Floor of a sealed motor box in a pool robot. It closes the box, carries the controller board and locates the box in the chassis.

- Datum: centre of the case's lower flange face; x across, y forward.
- Case flange 262 x 108.5 mm. Its wall stands on a 247 x 93.5 outline with 10 mm corners and is 3 mm thick. A 2 mm rubber cord runs 1.6 mm inside that outline.
- Ten 3.9 mm screws from below: x ±38 and ±112 at y ±50.5; x ±127.2 at y -21.3.
- Board holes 120 x 66 apart, centred at y 0.8; board underside 6.5 mm above the datum; 2.9 mm screws.
- Chassis floor 10.5 mm below the datum, with 10 mm holes at x ±124.5, y 17.8.
- 30 kPa from outside; the box must open for service.
- Must trap no air underneath. 40,000 a year.

Pressure sets the stiffness. A 30 mm strip across the 93.5 mm span carries 0.9 N/mm. A plain 3 mm plate in PC-ABS would sag about 5.5 mm. Eight ribs on each face, 5.5 mm deep below and 5 mm above, cut that to about 0.8 mm, at some 15 MPa.

Two low walls form the gasket's channel, 3.1 mm wide. Round pads at the screws stop the flange 1.5 mm above the plate, so the 2 mm cord is always squeezed by a quarter, however hard the screws are driven. The inner wall also enters the case and centres the base.

Four bosses lift the board 8 mm off the plate, clear of the upper ribs. Two rings underneath drop into the chassis holes. The rim round the lower ribs is open near its corners, so air escapes. The plate closes the rings at the top, and a plain ring would hold about 0.2 ml of air, where none is allowed. So each ring has a 3 mm wide slot through its outer side, over its full 8.5 mm height up to the plate. Everything draws up or down, and the mould needs no slide.

The part in CadQuery (millimetres):

```python
"""Motor base. The brief's datum lies at (0, -70.75, 31.5) here; the axes point the same way."""

import math
import cadquery as cq

WALL = 3
DRAFT = 0.6
CLEAR_D = 4.4
SMALL_BOSS_D = 6
SMALL_PILOT_D = 2.3
FLOOR_Z = 18
BLOCK_PINS = [(s * 124.5, -53) for s in (1, -1)]
BLOCK_X, BLOCK_Y, BLOCK_Z, BLOCK_FLANGE = 123.5, (-117.5, -24), (31.5, 96), 7.5
BASE_Z, BASE_RIBS = 27, range(-105, 106, 30)
BASE_SCREWS = [(x, y) for x in (-112, -38, 38, 112) for y in (-121.2, -20.3)] + [(s * 127.2, -92) for s in (1, -1)]
MAIN_BOARD_AT = (0, -70, 38)
MAIN_BOARD_HOLES = [(x, y) for x in (-60, 60) for y in (-33, 33)]

MID_Y = sum(BLOCK_Y) / 2
DEPTH = BLOCK_Y[1] - BLOCK_Y[0]


def slope(length, angle=DRAFT):
    """How far a drafted face leans over a length."""
    return abs(length) * math.tan(math.radians(angle))


def level(z):
    """A workplane at a height, centred on the block."""
    return cq.Workplane("XY", origin=(0, MID_Y, z))


def block_plan(grow=0.0):
    return cq.Sketch().rect(2 * (BLOCK_X + grow), DEPTH + 2 * grow).vertices().fillet(10 + grow)


def band(outer, inner, start, end):
    """A wall that follows the block's outline between two offsets."""
    hollow = level(start).placeSketch(block_plan(inner)).extrude(end - start)
    return level(start).placeSketch(block_plan(outer)).extrude(end - start).cut(hollow)


top, floor = BASE_Z + WALL, FLOOR_Z + WALL
board_bosses = [(MAIN_BOARD_AT[0] + x, MAIN_BOARD_AT[1] + y) for x, y in MAIN_BOARD_HOLES]
underside = cq.Workplane(cq.Plane(origin=(0, MID_Y, BASE_Z), xDir=(1, 0, 0), normal=(0, 0, -1)))

base = level(BASE_Z).placeSketch(block_plan(BLOCK_FLANGE)).extrude(WALL)
base = base.union(band(1.3, -0.1, top, BLOCK_Z[0])).union(band(-3.2, -4.7, top, BLOCK_Z[0] + 1.4))
base = base.union(
    cq.Workplane("XY", origin=(0, 0, top)).pushPoints(BASE_SCREWS).circle(7 / 2).extrude(BLOCK_Z[0] - top)
)
base = base.union(
    cq.Workplane("XY", origin=(0, 0, top))
    .pushPoints(board_bosses)
    .circle(SMALL_BOSS_D / 2)
    .extrude(MAIN_BOARD_AT[2] - top, taper=DRAFT)
)

# Ribs on both faces; those underneath stop short of the rim, which is open at its corners, so that they hold no air
rib_points = [(x, 0) for x in BASE_RIBS]
rim_height = BASE_Z - (floor + 0.5)
base = base.union(underside.pushPoints(rib_points).rect(2, 80).extrude(rim_height, taper=1))
base = base.union(level(top).pushPoints(rib_points).rect(2, 80).extrude(5, taper=1))

rim_hollow = level(floor + 0.5).placeSketch(block_plan(-2.8 + slope(rim_height, 1))).extrude(rim_height, taper=1)
gap_lean = slope(BASE_Z - floor, 1)
gaps = (
    level(floor)
    .rarray(2 * (BLOCK_X - 4), DEPTH - 12, 2, 2)
    .rect(10 + 2 * gap_lean, 4 + 2 * gap_lean)
    .extrude(BASE_Z - floor, taper=1)
)
rim = underside.placeSketch(block_plan(-0.6)).extrude(rim_height, taper=1).cut(rim_hollow).cut(gaps)
base = base.union(rim)

# Each locating ring is slotted through its outer side up to the plate, so that it holds no air
x, y = BLOCK_PINS[0]
ring_end = FLOOR_Z + 0.5
ring_lean = slope(BASE_Z - ring_end, 1)
slot = (
    cq.Workplane("XY", origin=(x + 3, y, ring_end))
    .rect(6 + 2 * ring_lean, 3 + 2 * ring_lean)
    .extrude(BASE_Z - ring_end, taper=1)
)
ring = (
    cq.Workplane("XZ", origin=(x, y, 0))
    .polyline([
        (5.6 / 2, BASE_Z),
        (9.2 / 2, BASE_Z),
        (9.2 / 2 - ring_lean, ring_end),
        (5.6 / 2 + ring_lean, ring_end),
    ])
    .close()
    .revolve(360, (0, 0, 0), (0, 1, 0))
    .cut(slot)
)
base = base.union(ring).union(ring.mirror("YZ"))

base = base.cut(
    cq.Workplane("XY", origin=(0, 0, BASE_Z))
    .pushPoints(BASE_SCREWS)
    .circle(CLEAR_D / 2)
    .extrude(BLOCK_Z[0] - BASE_Z)
)
base = base.cut(
    cq.Workplane("XY", origin=(0, 0, top - 0.5))
    .pushPoints(board_bosses)
    .circle(SMALL_PILOT_D / 2)
    .extrude(MAIN_BOARD_AT[2] - top + 0.5)
)

result = base
```
